An air cylinder rocks by about 5 degrees on two pins of 17.9 diameter, each carried in one cheek of a steel bracket, and this part is the bearing between pin and cheek. The cheeks are 6 thick with 22 mm holes and stand 74 apart inside; centred between them, the cylinder has flats 70 across, which must not rub on the steel. Each bearing takes 935 N, 600 double strokes an hour in a dusty hall, and a year's gripper production uses 160.

Steel on steel would gall at 600 double strokes an hour, so the liner is phosphor bronze, turned from bar. The seat is 22.06 for a press fit in the 22 hole and runs the cheek's full 6 mm. Pressing closes the 18 mm bore by about 0.05, which leaves the pin roughly 0.05 of play.

Between cheek and cylinder there are 2 mm a side. A 28 mm flange, 1.5 thick, fills most of that and leaves 0.5, so the cylinder can only touch bronze. The flange also lengthens the bore: 935 N on 18 × 7 mm is 7.4 MPa, low for this bronze at such a small swing. Chamfers of 0.5 lead the bush into its hole and the pin into the bore. Seat and bore are cut in one chucking so that they run true.

The model, in build123d:

```python
"""Trunnion bush."""

from build123d import *

LEAD_IN = 0.5  # chamfer on seat and bore, at the end away from the flange
BRACKET_T = 6
TRUNNION_D = 18
LINER_D, LINER_PRESS, LINER_FLANGE, LINER_FLANGE_T = 22, 0.06, 28, 1.5


def turned(points):
    """A solid of revolution about z, from (radius, z) points."""
    with BuildPart() as solid:
        with BuildSketch(Plane.XZ):
            Polygon(*points, align=None)
        revolve(axis=Axis.Z)
    return solid.part


r, bore, c = (LINER_D + LINER_PRESS) / 2, TRUNNION_D / 2, LEAD_IN

result = turned([(bore, c - BRACKET_T), (bore + c, -BRACKET_T), (r - c, -BRACKET_T), (r, c - BRACKET_T), (r, 0), (LINER_FLANGE / 2, 0), (LINER_FLANGE / 2, LINER_FLANGE_T), (bore, LINER_FLANGE_T)])
```
